Three identical posts hold the two plates of a gauge movement 6.5 mm apart, for good. Each plate is 1.21 mm thick, with 2.45 mm holes for the posts. The dial lies 0.8 mm in front of the front plate, so nothing may reach that far.

A 25 N spring squeezes the plates together 9 mm below the two lower posts; the third stands 31 mm above those two. The upper post is therefore pulled with 25 x 9/31 = 7 N, and the two lower ones together are pressed with 25 + 7 = 32 N.

One of the posts also anchors the hairspring. The spring ends in an open eye, 3.6 mm inside, of strip 0.3 mm wide. The strip's middle lies 1.9 mm behind the front plate, and the eye must not slide along the post.

Dry air, -60 to +60 °C. At three a gauge, that makes 24,000 a year, all fitted by hand.

The post's shoulders set the plates' spacing, so they are turned 6.5 mm apart on a 4 mm body. Strength is no issue: even all 32 N on one shoulder of 7.9 mm² is 4 MPa.

A permanent joint with little height in front suits riveting. A 2.4 mm tenon passes each plate and is closed into a head 3.6 mm across and 0.6 mm high. That leaves 0.2 mm behind the dial. A head takes 6.1 mm³ of metal, so the tenon starts 1.35 mm longer than the plate's thickness. 304 is ductile enough to spread cold.

For the hairspring, a groove 0.5 mm wide goes down to 3.6 mm diameter. The eye springs into it, and its 0.3 mm strip can't slide along the post.

There are two such grooves, each 1.9 mm from its own shoulder. The post is then symmetrical: any of the three fits any place, either way up, and nobody has to sort them.

The part in CadQuery (millimetres):

```python
"""Pillar."""

from math import radians, sin
import cadquery as cq

LAND_Z = 26.5
SEAT_Z = 13
DISH = 1.2
NIPPLE_H = 4.3
PAD_H = 2.5
LEAF_T = 0.46
PLATE_T = 1.21
PILLAR_D = 4
PLATE_GAP = 6.5
GROOVE_D, GROOVE_W = 3.6, 0.5  # the pillars' grooves for the hairspring's eye
TENON_D = 2.4
HEAD_D = 3.6
HEAD_H = 0.6
ROCKER_TILT = 12
CRANK = 5
ARM = 6.5
BALL_D = 2.5
PINION_W = 2
SECTOR_T = 1.21
COLLET_H = 1.6
CAPSULE_Z = SEAT_Z + NIPPLE_H + DISH
PAD_Z = CAPSULE_Z + DISH
ROCKER_Z = PAD_Z + PAD_H + BALL_D / 2 + CRANK * sin(radians(ROCKER_TILT))
REAR_Z = LAND_Z + LEAF_T
WORKS_Z = REAR_Z + PLATE_T
FRONT_Z = WORKS_Z + PLATE_GAP
SECTOR_H = round(ROCKER_Z + ARM - SECTOR_T / 2 - WORKS_Z, 1)
PINION_H = SECTOR_H + (SECTOR_T - PINION_W) / 2
COLLET_Z = WORKS_Z + PINION_H + PINION_W
HAIR_Z = COLLET_Z + COLLET_H / 2
head_d = HEAD_D
head_h = HEAD_H

groove = (
    cq.Workplane("XY", origin=(0, 0, FRONT_Z - HAIR_Z))
    .circle(PILLAR_D)
    .circle(GROOVE_D / 2)
    .extrude(GROOVE_W / 2, both=True)
)
tenon = cq.Workplane("XY").circle(TENON_D / 2).extrude(-PLATE_T)
# riveted head
head = cq.Workplane("XY", origin=(0, 0, -PLATE_T)).circle(head_d / 2).extrude(-head_h)

pillar = (
    cq.Workplane("XY")
    .circle(PILLAR_D / 2)
    .extrude(PLATE_GAP / 2)
    .cut(groove)
    .union(tenon)
    .union(head)
    .mirror("XY", (0, 0, PLATE_GAP / 2), union=True)
)

result = pillar
```
